Under the bed of a standing-height machine there is a recess for the operator's feet. A wall closes its back and keeps feet away from the air supply behind.

From the lower left corner of the wall's opening:

- Posts stand at both sides, their facing sides at x = 0 and x = 640 mm. They begin 4 mm behind the wall's front and are 50 mm deep.
- Cross rails lie below z = 0 and above z = 570 mm.
- A shelf's upstand is welded to the front between z = 465 and 490 mm, so the front must be flat there.
- An air unit of 0.9 kg hangs on the rear by two M5 fixings at x = 125 and 215, z = 360 mm. Its hoses may pull with 50 N. Nothing may stick out in front.
- 150 a year; painted with the frame.

This is a cover with a light load, so 1.5 mm DC01 sheet is enough. It is cut by laser and folded into a shallow channel, 638 mm wide and 568 mm high, for the opening of 640 by 570 mm between posts and rails. A channel of the opening's full size would have no play there, while the welded frame and the folded sheet together scatter by a millimetre or more, so it might not go in. This one has 1 mm less at each edge. It is centred between the posts, and the stitch welds bridge the 1 mm at each side. The flanges must not be pulled out to the posts: 1 mm over their depth of 32 mm would bow the front by about 5 mm, and the shelf needs it flat.

The two side flanges point to the rear and are 32 mm deep. With the posts starting 4 mm back, 28 mm of each flange lies beside a post, which is ample for stitch welds out of the operator's sight. The flanges also stiffen the upright edges. Top and bottom stay plain, since they end just short of the rails and aren't welded to them.

Two 5 mm holes at x = 125 and 215 take M5 studs, pressed in from the front while the sheet is loose. Their heads sink flush, so the front stays smooth, and the air unit can be changed from behind with one spanner.

The model, in build123d:

```python
"""Knee wall."""

import math
from build123d import *

WIDTH = 1000
SIDE = WIDTH / 2
SHEET, BEND_R = 1.5, 1.5
FRAME_LOW, FRAME_TOP = 110, 780
FRAME_H = FRAME_TOP - FRAME_LOW
TUBE = 50
WIDE_TUBE = 110
PEDESTAL_W = 250
BAY_LEFT, BAY_RIGHT = -SIDE + WIDE_TUBE, SIDE - PEDESTAL_W
BAY_W = BAY_RIGHT - BAY_LEFT
POST_L = FRAME_H - 2 * TUBE
KNEE_FLANGE = 32
KNEE_PLAY = 1  # at each edge, for the scatter of frame and sheet; x and z count from the opening's corner
AIR_UNIT_AT, AIR_UNIT_SCREWS = (-220, 520), (-45, 45)
FRONT = (0, -1, 0)
UNDER_TOP = (Align.CENTER, Align.CENTER, Align.MAX)


def facing(points, way):
    return [Plane(point, z_dir=way).location for point in points]


def drill(points, way, d, depth):
    """Holes into the face that looks along way."""
    with Locations(*facing(points, way)):
        Cylinder(d / 2, depth, align=UNDER_TOP, mode=Mode.SUBTRACT)


def blend(before, corner, after, radius):
    """Start, middle and end of the arc that rounds a corner."""
    u, v = (before - corner).normalized(), (after - corner).normalized()
    half = math.radians(u.get_angle(v)) / 2
    leg = radius / math.tan(half)
    return corner + u * leg, corner + (u + v).normalized() * (radius / math.sin(half) - radius), corner + v * leg


def outline(corners, mode=Mode.ADD):
    """A face from corners (x, y) or (x, y, radius)."""
    points = [Vector(c[0], c[1]) for c in corners]
    arcs = [blend(points[k - 1], p, points[(k + 1) % len(points)], c[2]) if c[2:] else (p, None, p) for k, (p, c) in enumerate(zip(points, corners))]
    edges = []
    for arc, following in zip(arcs, arcs[1:] + arcs[:1]):
        if arc[1] is not None:
            edges.append(Edge.make_three_point_arc(*arc))
        if (following[0] - arc[2]).length > 1e-6:
            edges.append(Edge.make_line(arc[2], following[0]))
    face = Face(Wire(edges))
    add(face if face.normal_at().Z > 0 else -face, mode=mode)


def folded(path, t, radius):
    """The section of a sheet with square bends; the metal lies left of the path. A third number is a bend's own inner radius."""
    points = [Vector(p[0], p[1]) for p in path]
    lefts = [Vector(a.Y - b.Y, b.X - a.X).normalized() * t for a, b in zip(points, points[1:])]
    near, far = [path[0]], [tuple(points[0] + lefts[0])[:2]]
    for k in range(1, len(path) - 1):
        r = path[k][2] if path[k][2:] else radius
        turns_left = lefts[k - 1].cross(lefts[k]).Z > 0
        inner = points[k] + lefts[k - 1] + lefts[k]
        near.append((*path[k][:2], r + t if turns_left else r))
        far.append((inner.X, inner.Y, r if turns_left else r + t))
    outline([*near, path[-1], tuple(points[-1] + lefts[-1])[:2], *far[::-1]])


with BuildPart() as p:
    with BuildSketch(Plane.XY.offset(KNEE_PLAY)):
        left, right = KNEE_PLAY, BAY_W - KNEE_PLAY
        folded([(left, KNEE_FLANGE), (left, 0), (right, 0), (right, KNEE_FLANGE)], SHEET, BEND_R)
    extrude(amount=POST_L - 2 * KNEE_PLAY)
    drill([(AIR_UNIT_AT[0] + x - BAY_LEFT, 0, AIR_UNIT_AT[1] - FRAME_LOW - TUBE) for x in AIR_UNIT_SCREWS], FRONT, 5, SHEET)

result = p.part
```
